Needed: 100,000 a year of the link between a latch lever and the sprung wire nose that it pulls down, on a lunch carrier.

At the lever, the link turns in two 2.4 mm holes on one axis. They are in cheeks 0.76 mm thick whose outer faces are 16.5 mm apart. The lever turns on a rivet 11.5 mm from that axis. Its heads, 5.3 mm in diameter, stand 1.8 mm out from the cheeks, and the link's sides pass over them as the latch shuts. The link must go on after the lever is formed, without a separate pin.

At the other end it is laid over a nose of 2.5 mm wire, 20.9 mm wide outside, and sits in the crook behind it. From the hole axis to the centre of the part that lies in the crook is 33 mm; an error of 1 mm changes the pull by up to a third.

The pull is 45 N, and 60 N at worst. The link swings freely past the lever when open. It is handled daily and washed at 70 °C.

A single bent wire does this without a pin: a U whose ends turn inward into the lever's holes. The wire is 2.2 mm, 0.2 mm under the holes. Its ends stop 4.5 mm from the centre line, 3 mm inside each cheek, and leave 9 mm free between them.

The legs must spring apart to enter the holes and then stay in, so the wire is 301 spring stainless, formed with its legs spread and pressed shut on the lever.

The bar is 33 mm from the hole axis. The legs' centres are 25 mm apart at the bar, 22.8 mm inside, so the loop drops over the 20.9 mm nose. Midway they bow out to about 32 mm, and so pass the rivet's heads, 20.1 mm over both, with about 3 mm to spare on each side. At 60 N each leg carries 30 N at most 8.1 mm off the cheek, 243 / 1.05 = 230 MPa, well within spring wire.

A wire former makes all bends at 3.3 mm inside radius, 1.5 diameters.

The part in CadQuery (millimetres):

```python
"""Latch loop."""

import cadquery as cq

LOOP_D = 2.2
LOOP_R = 4.4
LOOP_END_Y, LOOP_ROOT_Y, LOOP_BOW_Y, LOOP_BAR_Y = 4.5, 12, 16, 12.5
LOOP_L = 33


def both_sides(corners):
    return corners + [(x, -y, z) for x, y, z in reversed(corners)]


LOOP = [(0, LOOP_END_Y, 0), (0, LOOP_ROOT_Y, 0), (0, LOOP_BOW_Y, -LOOP_L / 2), (0, LOOP_BAR_Y, -LOOP_L)]
corners = both_sides(LOOP)

path = cq.Wire.makePolygon([cq.Vector(*p) for p in corners]).fillet(LOOP_R)

result = cq.Workplane("ZX", origin=corners[0]).circle(LOOP_D / 2).sweep(path)
```
